Please design the block that joins a gearmotor to its gearbox on a small robot. The origin is on the shaft's centre line, at the block's motor side, and z points to the gearbox.

At z = 0 a ring spacer 35.6 mm across lies between block and motor. The motor's face is at z = -1.5, with a 22 mm boss reaching z = 3.5 and four M3 threads, 6.5 mm deep, on a 28 mm circle, on the horizontal and vertical. The motor's flange, 7 mm thick, has an ear at each side: 47.2 mm across both, 21.4 mm high. At z = 12.7 the gearbox has a 28.6 mm opening and four 10-32 threads at ±19.05 mm across and ±15 mm up. This distance sets a gear mesh: hold it within 0.03 mm. Motor and block must come off together from the motor side.

The motor weighs 0.44 kg, with its centre about 35 mm behind its face, and twists with 1.2 N m. Bumps are 3 g. A rail stands 31.7 mm to one side, and a crossbar 25.4 mm above the shaft. 4,000 a year.

The two screw sets work from opposite sides. The M3 screws hold the block to the motor first, with their heads on the gearbox side; the 10-32 screws then go in from behind, beside the motor, where their 7.9 mm heads clear its ears by 0.35 mm.

The distance of 12.7 mm is best held between two milled faces, so I mill the block from 6061 flat bar and anodise it. A 28.54 mm pilot, 2 mm high, centres it in the gearbox, and a 22.06 mm bore takes the motor's boss from the other side. Both are cut in the first set-up and share one axis.

The M3 heads mustn't reach the gearbox. They stand in a cross-shaped channel 6.4 mm wide and 7 mm deep, open at top and bottom. The floor left is 5.7 mm, so a 12 mm screw has 4.8 mm in the motor. The channel cuts the pilot into four arcs, which still centre it.

At 48.4 x 37.6 mm the block surrounds its outer screws and stays 6.6 mm under the crossbar. The load is small: 0.64 N m at the gearbox in a bump.

The part in CadQuery (millimetres):

```python
"""Motor mount. z = 0 faces the motor; the pilot enters the housing's opening."""

import cadquery as cq

INCH = 25.4
GRID = INCH / 2
GRID_HOLE = 5.1
LEAD_IN = 0.4
M3_CLEAR = 3.4
M3_COUNTERBORE = 6.4
BOX_OPENING = 28.6
BOX_SCREWS_X, BOX_SCREWS_Z = 3 * GRID, 30.0
FACE_CIRCLE = 28.0  # M3 holes of mount and motor
PILOT_PLAY, PILOT_H = 0.06, 2.0
MOUNT_W, MOUNT_H, MOUNT_T, MOUNT_CORNER, MOUNT_SINK = 48.4, 37.6, GRID, 3.8, 7.0
MOTOR_BOSS_D = 22.0

mount = (
    cq.Workplane("XY")
    .rect(MOUNT_W, MOUNT_H)
    .extrude(MOUNT_T)
    .edges("|Z")
    .fillet(MOUNT_CORNER)
    .faces(">Z")
    .workplane()
    .circle((BOX_OPENING - PILOT_PLAY) / 2)
    .extrude(PILOT_H)
    .faces(">Z")
    .edges()
    .chamfer(LEAD_IN)
    .faces(">Z")
    .workplane()
    .hole(MOTOR_BOSS_D + PILOT_PLAY)
    .faces("<Z")
    .edges(cq.selectors.RadiusNthSelector(-1))
    .chamfer(LEAD_IN)
)

# room for the M3 heads, open at top and bottom
sink = cq.Workplane("XY", origin=(0, 0, MOUNT_T - MOUNT_SINK))
head_room = (
    sink.slot2D(FACE_CIRCLE + M3_COUNTERBORE, M3_COUNTERBORE)
    .extrude(MOUNT_T)
    .union(sink.rect(M3_COUNTERBORE, MOUNT_H).extrude(MOUNT_T))
)

mount = (
    mount.cut(head_room)
    .faces("<Z")
    .workplane(origin=(0, 0, 0))
    .polarArray(FACE_CIRCLE / 2, 0, 360, 4)
    .hole(M3_CLEAR)
    .faces("<Z")
    .workplane(origin=(0, 0, 0))
    .rarray(BOX_SCREWS_X, BOX_SCREWS_Z, 2, 2)
    .hole(GRID_HOLE)
)

result = mount
```
